Second stage of a toy's slow gear train: it takes the drive from a worm and hands it on to a larger gear, 4 to 1 slower.

It runs free on a fixed 2 mm steel shaft. Along that shaft, y = 0 is the worm's mid-plane, and housing bosses face the part at y −1.45 and 7.5 mm. The worm has one start of module 0.5 and 2.5 mm pitch radius. Its axis crosses 8.5 mm below the shaft. Its lead angle is 5.7°, and its thread is 0.16 mm thinner than standard. The larger gear has 40 teeth of module 0.5 at 20°, shifted by −0.4 modules, between y 1.9 and 4.7. Its axis is 12.5 mm away.

The worst torque is 19 mN m, with an overload clutch slipping further on; the speed is about 90 rpm. Greased, indoors. 200,000 a year.

The centre distances settle the teeth: 8.5 − 2.5 = 6 mm of pitch radius gives 24 for the worm, and the 4 to 1 step gives a pinion of 10. Both are one acetal moulding, so no joint has to carry the torque.

The wheel's teeth are straight. Across its 2.5 mm face the worm's lead shifts them by 0.25 mm, which the thinned thread and 0.1 mm of backlash take up. The mould therefore opens along the axis, without a turning core.

A standard pinion of 10 teeth would be undercut. I shift it outward by 0.4 modules, to match the larger gear. That also leaves 1 mm between the roots and the 2.15 mm bore. At 19 mN m a tooth carries 7.6 N on 2.8 mm, about 18 MPa.

The pinion runs on to y 7.3, so the piece guides itself between the two bosses with 0.4 mm of play.

CAD program (build123d, mm):

```python
"""Worm wheel."""

import math
from build123d import *

WIRE = 2.0
RUN = 0.15  # a steel shaft's play in a moulded hole
MODULE = 0.5
BACKLASH = 0.1
PINION = 10
SHIFT = 0.4  # modules: the slow pinions' teeth stand so much further out, their wheels' further in
WORM_WHEEL = 24
IDLER = 40
CAM_MODULE, IDLER_PINION, CAM_GEAR = 0.8, 8, 30
LAY_Z = 28.5
WORM_R = 2.5
WORM_AT, CAM = (-32.15, LAY_Z + WORM_R + MODULE * WORM_WHEEL / 2), (-18.8, 43.5)
WHEEL_FACE = 1.25
CAM_GEAR_Y = (7.9, 11.9)


def polar(centre, r, way):
    return (centre[0] + r * math.cos(math.radians(way)), centre[1] + r * math.sin(math.radians(way)))


def way_to(a, b):
    return math.degrees(math.atan2(b[1] - a[1], b[0] - a[0]))


def meet(a, ra, b, rb, side):
    """The point ra from a and rb from b, to the left (1) or right (-1) of the line a to b."""
    d = math.dist(a, b)
    return polar(a, ra, way_to(a, b) + side * math.degrees(math.acos((ra * ra + d * d - rb * rb) / (2 * ra * d))))


IDLER_AT = meet(WORM_AT, MODULE * (PINION + IDLER) / 2, CAM, CAM_MODULE * (IDLER_PINION + CAM_GEAR) / 2, 1)


def spot(axis, u, v, level):
    return Vector({"x": (level, u, v), "y": (u, level, v), "z": (u, v, level)}[axis])


def post(axis, centre, d, start, end, draft=0.6):
    """A round boss or core pin, d across at start and narrowing toward end."""
    base, high = Plane(spot(axis, *centre, start), z_dir=spot(axis, 0, 0, end - start)), abs(end - start)
    return Solid.make_cone(d / 2, d / 2 - high * math.tan(math.radians(draft)), high, base) if draft else Solid.make_cylinder(d / 2, high, base)


def bore(axis, d, start=-40, end=40, centre=(0, 0)):
    return post(axis, centre, d, start, end, draft=0)


def cut(*solids):
    add(solids, mode=Mode.SUBTRACT)


def teeth(axis, module, count, start, end, way=0, shift=0, angle=20, backlash=BACKLASH):
    """A spur gear with involute teeth, one of them pointing that way."""
    pitch, slant = module * count / 2, math.radians(angle)
    root, middle, tip = (pitch + module * step for step in (shift - 1.2, shift, min(shift + 0.95, 1.15)))
    base, thick = pitch * math.cos(slant), math.pi / 2 + 2 * shift * math.tan(slant) - backlash / module
    involute = lambda a: math.tan(a) - a
    half = lambda r: math.degrees(thick / count + involute(slant) - involute(math.acos(min(base / r, 1))))
    at = lambda r, side, k: spot(axis, *polar((0, 0), r, way + 360 * k / count + side * half(r)), start)
    edges = [e for k in range(count) for e in (
        Edge.make_three_point_arc(at(root, -1, k), at(middle, -1, k), at(tip, -1, k)), Edge.make_line(at(tip, -1, k), at(tip, 1, k)),
        Edge.make_three_point_arc(at(tip, 1, k), at(middle, 1, k), at(root, 1, k)), Edge.make_line(at(root, 1, k), at(root, -1, k + 1)))]
    return Solid.extrude(Face(Wire(edges)), spot(axis, 0, 0, end - start))


with BuildPart() as wheel:
    add([teeth("y", MODULE, WORM_WHEEL, -WHEEL_FACE, WHEEL_FACE, 270), teeth("y", MODULE, PINION, WHEEL_FACE, CAM_GEAR_Y[0] - 0.6, way_to(WORM_AT, IDLER_AT), SHIFT)])
    cut(bore("y", WIRE + RUN))

result = wheel.part
```
